Two of a mini quadcopter's four rotors turn clockwise, seen from above, and this propeller lifts at each of them; 40,000 are needed a year. From the top of the motor's bearing nose as zero, the plain 1.0 mm shaft stands 4.7 mm high, motor claws reach up to 0.7 mm between radii of 3.1 and 5.2 mm, and the cage around it leaves a radius of 33 mm at Z = 3.5 and, out to a radius of 29 mm, a height of 9 mm. It must give 0.19 N at about 22,300 rpm for no more than 1.4 mN·m, stand 27,600 rpm at full throttle, survive knocks indoors, and go on and off the shaft by hand.

Thin blades that get knocked call for a tough plastic, so I use nylon, PA6, injection moulded. The gate is on top of the hub, so that both blades fill alike and balance.

The diameter is 58 mm, which leaves 4 mm to the cage for bent parts. Pitch is 26 mm, with the root held to 27°. The blade is widest, 7.9 mm, at 14 to 18 mm radius, and thins from about 1 mm at the root to 0.6 mm at the tip. Whether it reaches its thrust within the torque is to be tested.

At 27,600 rpm a blade of about 0.14 g, centred near 15 mm, pulls with some 17.5 N. Over about 3 mm² at the hub's edge that is roughly 6 MPa. Lift at that speed is about 0.29 N; each blade's half of it, some 18 mm out from the hub's edge, bends the root with 2.6 N·mm. With a section modulus of about 0.37 mm³ that adds some 7 MPa. Nylon bears the 13 MPa easily.

The hub is 4 mm wide, so it turns inside the claws. Its bore is 4.2 mm deep and stops it 0.5 mm above the nose. Three flats, 0.475 mm from the axis, grip the shaft; a full press bore would need a closer size.

The model, in CadQuery:

```python
"""Propeller CW; z = 0 is the underside of its hub, 0.5 mm above the top of the bearing nose."""

import math
import cadquery as cq

PROP_R, PROP_PITCH, ROOT_ANGLE = 29, 26, 27  # pitch and root angle
PROP_HUB_D = 4
PROP_HUB_H = 5.4
PROP_BORE = 1.02
PROP_BORE_L = 4.2
PROP_FLATS = 0.95  # only three flats in the bore grip the 1 mm shaft
BLADE_Z, BLADE_EDGE, BLADE_CAMBER = 3, 0.5, 0.05
BLADE = [(1, 2.6, 1.1), (3.5, 4.9, 1), (6.5, 6.4, 0.9), (10, 7.4, 0.85), (14, 7.9, 0.8), (18, 7.9, 0.75), (21, 7.6, 0.7), (24, 6.8, 0.7),
         (26, 5.8, 0.65), (27.5, 4.6, 0.65), (28.5, 3.2, 0.6), (PROP_R, 1.6, 0.6)]  # radius, width in plan, thickness


def blade_height(radius, width, y, hand):
    """The height of the blade's camber line; the leading edge is the higher one."""
    slope = min(PROP_PITCH / (2 * math.pi * radius), math.tan(math.radians(ROOT_ANGLE)))
    return BLADE_Z + hand * slope * y + BLADE_CAMBER * width * (0.5 - (2 * y / width) ** 2)


hand = -1

sections = []
for radius, width, thick in BLADE:
    upper, lower = [
        [(y, blade_height(radius, width, y, hand) + side * t / 2) for y, t in ((-width / 2, BLADE_EDGE), (0, thick), (width / 2, BLADE_EDGE))]
        for side in (1, -1)
    ]
    section = (
        cq.Workplane("YZ", origin=(radius, 0, 0))
        .spline(upper)
        .lineTo(*lower[-1])
        .spline(lower[::-1])
        .close()
    )
    sections.append(section.val())
blade = cq.Workplane(obj=cq.Solid.makeLoft(sections))

bore = (
    cq.Workplane("XY")
    .circle(PROP_BORE / 2)
    .extrude(PROP_BORE_L)
    .intersect(cq.Workplane("XY").polygon(3, 2 * PROP_FLATS).extrude(PROP_BORE_L))
)
lead_in = cq.Workplane(obj=cq.Solid.makeCone(PROP_BORE / 2 + 0.3, PROP_FLATS / 2 - 0.05, 0.4))

prop = (
    cq.Workplane("XY")
    .circle(PROP_HUB_D / 2)
    .extrude(PROP_HUB_H)
    .faces(">Z")
    .edges()
    .fillet(1.2)
    .union(blade)
    .union(blade.rotate((0, 0, 0), (0, 0, 1), 180))
    .cut(bore)
    .cut(lead_in)
)

result = prop
```
